Cables climb a machine's column to a head that moves up and down. The fixed strand of their carrier needs a back to lie against and protection from knocks. Distances are from the column's rear face and from the plane of its outer face; heights are from the floor.

- Carrier: 280 × 60 mm, from 35 to 315 mm behind the column, its back 13 mm inside the outer plane.
- It is fixed at 3,000 mm on a 10 mm pad and bends over towards the machine at 4,300 mm.
- An 18 mm motor cable and thin sensor cables climb between column and carrier.
- The side towards the machine stays open.
- Below, the cables come in from the switchgear behind a tie rail that ends at 2,155 mm; above, a cap plate starts at 4,200 mm.
- Carrier and cables weigh about 30 kg.
- The column is painted mild steel.
- 25 a year.

A back and two sides with one side open is a channel, so I take folded 3 mm channel in S235 and saw it to length. It is welded to the column and painted with it. The load is only some 300 N, so 3 mm is chosen for knocks and for welding.

The channel is 330 mm wide. Inside it leaves 32 mm on the column's side, enough for the 18 mm motor cable with the sensor cables beside it, and 12 mm on the other side of the carrier. The back is 3 mm thick, and with the 10 mm pad it puts the carrier at its 13 mm.

At 130 mm deep, the sides stand 57 mm beyond the 60 mm strand and shield it from the side.

It runs from 2,170 to 4,180 mm. That is 15 mm above the tie rail, so the cables behind the rail can rise into it from below, and 20 mm below the cap.

CAD program (build123d, mm):

```python
"""Chain duct. X = 0 is its middle, 165 behind the column's rear face, and +X points away from the column.
Y = 0 is the plane of the column's outer face, and +Y points to the machine. Z = 0 is the floor. The folds are drawn sharp."""

from build123d import *

def extent(span):
    return span[1] - span[0]


COLUMN_X = (-20, 530)
DUCT_X, DUCT_Z, DUCT_DEPTH, DUCT_WALL = (COLUMN_X[1], 860), (2170, 4180), 130, 3
ALONG = {"X": (1, 0, 0), "Y": (0, 1, 0), "Z": (0, 0, 1)}


def prism(sketch, axis, span, mode=Mode.ADD):
    """Extrudes a sketch along an axis. Its two coordinates are (y, z) for X, (x, z) for Y and (x, y) for Z."""
    start = {"X": Plane.YZ.offset(span[0]), "Y": Plane.XZ.offset(-span[0]), "Z": Plane.XY.offset(span[0])}[axis]
    extrude(start * sketch, amount=extent(span), dir=ALONG[axis], mode=mode)


def outline(corners, r=0):
    turning = sum(a[0] * b[1] - b[0] * a[1] for a, b in zip(corners, corners[1:] + corners[:1]))
    with BuildSketch() as sketch:
        Polygon(*(corners if turning > 0 else corners[::-1]), align=None)
        if r:
            fillet(sketch.vertices(), r)
    return sketch.sketch


def channel_section(w, h, wall):
    """Its back lies along the first coordinate, its legs rise along the second."""
    return outline([(-w / 2, 0), (w / 2, 0), (w / 2, h), (w / 2 - wall, h), (w / 2 - wall, wall), (wall - w / 2, wall), (wall - w / 2, h), (-w / 2, h)])


with BuildPart() as duct:
    prism(channel_section(extent(DUCT_X), DUCT_DEPTH, DUCT_WALL), "Z", DUCT_Z)

result = duct.part
```
